Carries a picker's vertical arm along two rods. Datum: arm axis, swing-axis height; x along the rods, y to the rear.
- Rods: 20 mm, at y 48, z −32 and 58; four LM20UU bushings (32 × 42 mm; 880 N dynamic, 1,370 N static).
- Side plate: 12 mm thick, x −52.5 to −40.5, reaching back to y 29; M6 threads at z −65, −7 and 22.
- Lock cylinder: M12 × 1 nose along y at x −26, z −77, shoulder at y 47. Switch: M8 × 1 at x −9, z −65.
- Chain support on top at z 87: M5 at (−10, 40) and (−10, 58). Hose bracket behind at y 69: M4 at x −47 and −33, z 81.
- Rear absorber strikes x 2 at y 38, z 35.
- Room at the ends of travel: beyond x −60 only above z 35; beyond x 7 not between z 13 and 46.
- Pitching: 50 N m at a stop, 144 N m with a stuck sprue. 400 a year.

The obstacles at the ends of travel lie at different heights, so I give the block two arms. A nose on the upper rod reaches to x −111, above the first obstacle, and a sleeve on the lower rod reaches to x 55, below the second.

Each rod takes about half the pitching. If the upper bushings touched, their centres would be 42 mm apart, and a stuck sprue would put 72 / 0.042 = 1,700 N on each, a quarter above the static 1,370. So the nose is 19 mm longer than two bushings need, and a 19 mm gap parts them, as on the lower rod. The centres are 61 mm apart on both rods. A stop puts 25 / 0.061 = 410 N on a bushing, within 880, and a stuck sprue 72 / 0.061 = 1,180 N, within 1,370.

I mill it from 6061-T6. The block is 42 mm thick, which leaves 5 mm beside the 32 mm bores. Below the lower rod it thins to a 20 mm skirt, threaded for the lock and the switch.

A groove 2 mm deep locates the side plate, so its three M6 screws only clamp. Where it crosses the bores, it leaves 3 mm of wall. Circlip grooves, and four M4 threads for a cap on the nose, keep the bushings in. On each rod a loose spacer, 19 mm long, keeps the two apart.

The model, in OpenSCAD:

```openscad
// Slider. Runs on the guide rods, and carries the drop lock and the arm-up switch in its skirt.

$fn = 96;
eps = 0.01;

LEAD_IN = 0.5;
ROD_Y = 48;
ROD_ZS = [-32, 58];
ARM_W = 25;
GUIDE_H = 28;
PLATE_T = 12;
PLATE_IN = -ARM_W / 2 - GUIDE_H;
PLATE_OUT = PLATE_IN - PLATE_T;
PLATE_MID = PLATE_IN - PLATE_T / 2;
CARRIAGE_Z = [-94, 87];
SLIDER_Y = [27, 69];
SLIDER_X = [-57, 2];
SLIDER_NOSE = -111;
SKIRT_T = 20;
REBATE = 2;
SLEEVE_X = 55;     // the sleeve's end
SLEEVE_R = 21;     // half its height
BUSHING_GAP = 19;  // the gap between the bushings on each rod
NOSE_SQUARE = 31;
HOSE_BRACKET_X = -40;
BUSHING = [20, 32, 42];  // LM20UU
CLIP_GROOVE = 33.7;
CLIP_GROOVE_W = 1.3;
BUSHING_PLACES = concat(
    [for (k = [0, 1]) [SLIDER_NOSE + k * (BUSHING[2] + BUSHING_GAP), ROD_ZS[1]]],
    [for (k = [0, 1]) [SLIDER_X[0] + 4.5 + k * (BUSHING[2] + BUSHING_GAP), ROD_ZS[0]]]);
TIE_ZS = [-65, -7, 22];
LOCK_AT = [-26, -77];
SENSOR_AT = [-9, -65];
CLEARANCE = 6.6;   // M6
COUNTERBORE = 11;  // M6

SKIRT_Y = SLIDER_Y[0] + SKIRT_T;
SKIRT_TOP = ROD_ZS[0] - SLEEVE_R;
TIE_GRIP = 13;
SUPPORT_BOLTS = [[-10, 40], [-10, 58]];
CLIP_PLACES = [
    [BUSHING_PLACES[1][0] + BUSHING[2], ROD_ZS[1], 1],
    [BUSHING_PLACES[2][0], ROD_ZS[0], -1],
    [BUSHING_PLACES[3][0] + BUSHING[2], ROD_ZS[0], 1]];

low = CARRIAGE_Z[0];
top = CARRIAGE_Z[1];
left = SLIDER_X[0];
right = SLIDER_X[1];
nose = ROD_ZS[1] - SLEEVE_R;
sleeve = ROD_ZS[0] + SLEEVE_R;

function arc(x, y, r, from, to, n = 24) =
    [for (i = [0:n]) let (a = from + (to - from) * i / n) [x + r * cos(a), y + r * sin(a)]];

side = concat(
    arc(left + 3, low + 3, 3, 180, 270),
    arc(right - 3, low + 3, 3, 270, 360),
    arc(right + 9, SKIRT_TOP - 9, 9, 180, 90),
    [[SLEEVE_X, SKIRT_TOP], [SLEEVE_X, sleeve]],
    arc(right + 9, sleeve + 9, 9, 270, 180),
    [[right, top], [SLIDER_NOSE, top], [SLIDER_NOSE, nose]],
    arc(left - 9, nose - 9, 9, 90, 0));

module block(x0, x1, y0, y1, z0, z1) {
    translate([x0, y0, z0]) cube([x1 - x0, y1 - y0, z1 - z0]);
}

// The hole modules start at z = 0 and go into the part along +z.

// A blind thread, ending in the drill's point.
module tapped(d, pitch, depth) {
    drill_d = d - pitch;
    full = depth + 2 * pitch;
    rotate_extrude()
        polygon([[0, -0.3], [d / 2, -0.3], [d / 2, depth], [drill_d / 2, depth],
                 [drill_d / 2, full], [0, full + 0.3 * drill_d]]);
}

module through(d, depth) {
    translate([0, 0, -0.3]) cylinder(d = d, h = depth + 0.3 + eps);
}

module clear(depth, sunk) {
    through(CLEARANCE, depth);
    translate([0, 0, -0.3]) cylinder(d = COUNTERBORE, h = sunk + 0.3);
}

// A through seat with a lead-in.
module bored(d, depth) {
    rotate_extrude()
        polygon([[0, -0.3], [d / 2 + LEAD_IN, -0.3], [d / 2 + LEAD_IN, 0],
                 [d / 2, LEAD_IN], [d / 2, depth + eps], [0, depth + eps]]);
}

module slider_holes() {
    // Tie bolts
    for (z = TIE_ZS) {
        back = z < SKIRT_TOP ? SKIRT_Y : SLIDER_Y[1];
        translate([PLATE_MID, back, z]) rotate([90, 0, 0])
            clear(back - SLIDER_Y[0] - REBATE, back - SLIDER_Y[0] - TIE_GRIP);
    }

    // Support bolts
    for (p = SUPPORT_BOLTS)
        translate([p[0], p[1], top]) rotate([180, 0, 0]) tapped(5, 0.8, 9.3);

    // Bushing seats
    translate([SLIDER_NOSE, ROD_Y, ROD_ZS[1]]) rotate([0, 90, 0])
        bored(BUSHING[1], right - SLIDER_NOSE);
    translate([left, ROD_Y, ROD_ZS[0]]) rotate([0, 90, 0])
        bored(BUSHING[1], SLEEVE_X - left);

    // Nose bolts
    for (y = [-1, 1] * NOSE_SQUARE / 2, z = [-1, 1] * NOSE_SQUARE / 2)
        translate([SLIDER_NOSE, ROD_Y + y, ROD_ZS[1] + z]) rotate([0, 90, 0])
            tapped(4, 0.7, 8.5);

    // Hose bracket bolts
    for (x = [-7, 7])
        translate([HOSE_BRACKET_X + x, SLIDER_Y[1], top - 6]) rotate([90, 0, 0])
            tapped(4, 0.7, 7.5);

    // Drop lock and arm-up switch
    translate([LOCK_AT[0], SKIRT_Y, LOCK_AT[1]]) rotate([90, 0, 0]) through(12, SKIRT_T);
    translate([SENSOR_AT[0], SKIRT_Y, SENSOR_AT[1]]) rotate([90, 0, 0]) through(8, SKIRT_T);
}

difference() {
    translate([0, SLIDER_Y[1], 0]) rotate([90, 0, 0])
        linear_extrude(SLIDER_Y[1] - SLIDER_Y[0]) polygon(side);
    block(left - 1, SLEEVE_X + 1, SKIRT_Y, 100, low - 1, SKIRT_TOP);
    block(PLATE_OUT - 0.05, PLATE_IN + 0.05, 0, SLIDER_Y[0] + REBATE, low - 1, top + 1);
    slider_holes();
    for (p = CLIP_PLACES)
        translate([p[0], ROD_Y, p[1]]) rotate([0, p[2] * 90, 0])
            cylinder(d = CLIP_GROOVE, h = CLIP_GROOVE_W);
}
```
